We need a roof for the electronics bay of a racing quadcopter, 500 a year and as light as is sensible.

It rests on four 5 mm posts at (±10, ±25.5), measured from its centre with the nose toward −y, and M3 screws come down into them. A video transmitter hangs on M2 screws at (±10, ±10), and its lead or body needs a cable tie near by. At the nose a camera looks forward and 45 degrees up. Its round hood, 15 mm across, is centred at y = −36.6, 4.4 mm below the plate's underside. At the tail an aerial lead comes up from below on the centre line, with a plug about 6 mm wide.

Soft fittings are clamped on top by the front and the rear pair of screws. The front one is a fin, whose foot reaches back to y = −13.7 and whose tip stands at about y = −12. When the craft lands upside down on that tip, it passes on about 150 N.

A flat plate on four posts is routed from 2 mm carbon fibre and epoxy laminate, 0/90. The 150 N comes in some 13.5 mm behind the front screws, so the span between the pairs bends. The rear pair takes 150 x 13.5 / 51 = 40 N. At the front transmitter holes, 35.5 mm from that pair, this makes about 1400 N mm on a net section of 20.6 x 2 mm, or about 100 MPa. The laminate bears 550 MPa, so the plate can stay narrow, about 28 mm at most, with a waist between the pairs. Phenolic laminate breaks at little more than 100 MPa and serves for fit samples only.

The hood's upper rim reaches back to y = −31.3 and stands above the plate's underside. The nose is therefore notched on the centre line to about y = −29, which leaves some 2 mm.

The tail is forked by a slot 10 mm wide and 7.5 mm deep, so the aerial's plug passes without being threaded through a hole. Post holes are 3.2 mm with a 0.3 mm lead-in, and transmitter holes 2.1 mm. Two slots of 7.5 x 1.7 mm, 5.6 mm apart, take the cable tie.

The part in FreeCAD (millimetres):

```python
"""Top plate."""

import math

import FreeCAD as App
import Part
from FreeCAD import Vector

PLATE_T = 2
STANDOFF_X, STANDOFF_Y = 10, 25.5
STACK_PITCH = 20  # the video transmitter's M2 screws, 20 x 20
M3_CLEAR = 3.2
M2_CLEAR = 2.1
LEAD_IN = 0.3
TOP_NOSE = [(0, -27, 8), (7, -32.4, 1.5), (13.4, -31.2, 3.5), (14.4, -17, 25), (9.2, 1, 10), (13.8, 13.5, 12)]
TOP_TAIL = [(13.5, 29, 3.5), (5, 29, 1.5), (5, 21.5, 3)]  # forked round the aerial's lead
TIE_SLOT_L, TIE_SLOT_W, TIE_SLOT_PITCH = 7.5, 1.7, 5.6


def quarters(x, y):
    return [(x, y), (-x, y), (-x, -y), (x, -y)]


STANDOFFS = quarters(STANDOFF_X, STANDOFF_Y)
STACK = quarters(STACK_PITCH / 2, STACK_PITCH / 2)


def both_sides(half):
    """The corners of a half on +x, then those of its mirror image."""
    return half + [(-x, *rest) for x, *rest in reversed(half) if x]


def outline(corners):
    """A face with straight sides, each corner rounded to its own radius."""
    points = [Vector(x, y, 0) for x, y, radius in corners]
    arcs = []
    for i, (x, y, radius) in enumerate(corners):
        corner = points[i]
        back = (points[i - 1] - corner).normalize()
        ahead = (points[(i + 1) % len(points)] - corner).normalize()
        half_angle = back.getAngle(ahead) / 2
        inward = (back + ahead).normalize()
        setback = radius / math.tan(half_angle)
        middle = corner + inward * (radius / math.sin(half_angle) - radius)
        arcs.append((corner + back * setback, middle, corner + ahead * setback))
    edges = []
    for i, arc in enumerate(arcs):
        edges.append(Part.LineSegment(arcs[i - 1][2], arc[0]).toShape())
        edges.append(Part.Arc(*arc).toShape())
    return Part.Face(Part.Wire(edges))


def slot(x, y, length, width):
    """A face with round ends, long in y, centred on x, y."""
    r = width / 2
    h = length / 2 - r
    return Part.Face(Part.Wire([
        Part.LineSegment(Vector(x + r, y - h, 0), Vector(x + r, y + h, 0)).toShape(),
        Part.Arc(Vector(x + r, y + h, 0), Vector(x, y + h + r, 0), Vector(x - r, y + h, 0)).toShape(),
        Part.LineSegment(Vector(x - r, y + h, 0), Vector(x - r, y - h, 0)).toShape(),
        Part.Arc(Vector(x - r, y - h, 0), Vector(x, y - h - r, 0), Vector(x + r, y - h, 0)).toShape(),
    ]))


def mouths(part, places, z):
    """The edges of the round holes at these places, on the face at this height."""
    return [e for e in part.Edges if isinstance(e.Curve, Part.Circle) and any((e.Curve.Center - Vector(x, y, z)).Length < 0.01 for x, y in places)]


plate = outline(both_sides(TOP_NOSE + TOP_TAIL)).extrude(Vector(0, 0, PLATE_T))
cuts = [slot(x, STACK_PITCH / 2, TIE_SLOT_L, TIE_SLOT_W).extrude(Vector(0, 0, PLATE_T)) for x in (-TIE_SLOT_PITCH / 2, TIE_SLOT_PITCH / 2)]
cuts += [Part.makeCylinder(M3_CLEAR / 2, PLATE_T, Vector(x, y, 0)) for x, y in STANDOFFS]
cuts += [Part.makeCylinder(M2_CLEAR / 2, PLATE_T, Vector(x, y, 0)) for x, y in STACK]
plate = plate.cut(cuts)
plate = plate.makeChamfer(LEAD_IN, mouths(plate, STANDOFFS, PLATE_T))

result = plate
Part.show(result)
```
